This is the upright of a pillar jib crane for a hand-guided panel lifter, 150 a year, indoors.

- Stands on a base plate whose top is 20 mm above the floor; a lid covers it from 3,792 mm up.
- The arm's pivot axis is 200 mm in front of the column's axis, with the lower pivot about 3,117 mm up. Stay within a 250 mm square.
- Worst moment 10.7 kN m, from any side the arm can face; about 3 kN downward.
- The rail may tip no more than 6 mrad under that moment, or the trolley creeps outward.
- Front face: two M6 screws on the centreline, 1,589 and 1,621 mm above the floor, for a filter.
- Left face: M5 screws at 36 mm each side of centre for three boxes, at heights 1,338 ± 50, 1,160 ± 68 and 3,690 ± 36 mm.
- Same face: an M6 earth screw 45 mm behind centre, 1,470 mm up.

Stiffness settles the section, not strength. A 150 x 150 x 6 tube sees at most about 95 MPa, with the arm over a corner, but tips the arm by some 15 mrad. A 200 x 200 x 8 tube tips it 4.7 mrad at no more than 40 MPa, so I take that, in S355.

A square tube suits an arm that swings to both sides, as it is equally stiff both ways. It also gives flat faces for the filter and the boxes, which a round pillar wouldn't.

It is sawn square to 3,772 mm, which fills the height between base plate and lid. All the small screws go into threads tapped straight in the wall. At 8 mm, the wall is deeper than the diameter of an M5 or M6 screw, so nothing has to be welded on or reached from inside. The holes are on two faces only, so the bar is turned once on the drill.

The part in OpenSCAD (millimetres):

```openscad
// Column. z = 0 is its foot, 20 mm above the floor; its front faces -Y and its left -X.

$fn = 96;
eps = 0.1;

BASE_T = 20;
COLUMN = 200;
COLUMN_TOP = 3800;
COLUMN_WALL = 8;
LID_T = 8;
COLUMN_L = COLUMN_TOP - LID_T - BASE_T;
FACE = COLUMN / 2;
BAND_Z = 1605;
BRACKET_PITCH = 32;
BOX_W = 92;
BOX_INSET = 10;
ISOLATOR_Z = 1338;
ISOLATOR_H = 120;
BREAKER_Z = 1160;
BREAKER_H = 156;
JUNCTION_Z = 3690;
EARTH_Y = 45;
EARTH_Z = 1470;
BOX_SCREWS = [
    for (box = [[ISOLATOR_Z, ISOLATOR_H], [BREAKER_Z, BREAKER_H], [JUNCTION_Z, BOX_W]], j = [-1, 1], k = [-1, 1])
        [j * (BOX_W / 2 - BOX_INSET), box[0] + k * (box[1] / 2 - BOX_INSET)]
];

module rounded_rectangle(w, h, r) {
    offset(r = r)
        square([w - 2 * r, h - 2 * r], center = true);
}

// Cold-formed, with corners of twice the wall.
module hollow_section(w, h, wall, length) {
    linear_extrude(length)
        difference() {
            rounded_rectangle(w, h, 2 * wall);
            rounded_rectangle(w - 2 * wall, h - 2 * wall, wall);
        }
}

module front_hole(x, z, r) {
    translate([x, -FACE - eps, z])
        rotate([-90, 0, 0])
            cylinder(r = r, h = COLUMN_WALL + 1 + eps);
}

module left_hole(y, z, r) {
    translate([-FACE - eps, y, z])
        rotate([0, 90, 0])
            cylinder(r = r, h = COLUMN_WALL + 1 + eps);
}

difference() {
    hollow_section(COLUMN, COLUMN, COLUMN_WALL, COLUMN_L);
    for (k = [-1, 1])
        front_hole(0, BAND_Z + k * BRACKET_PITCH / 2 - BASE_T, 3);
    for (p = BOX_SCREWS)
        left_hole(p[0], p[1] - BASE_T, 2.5);
    left_hole(EARTH_Y, EARTH_Z - BASE_T, 3);
}
```
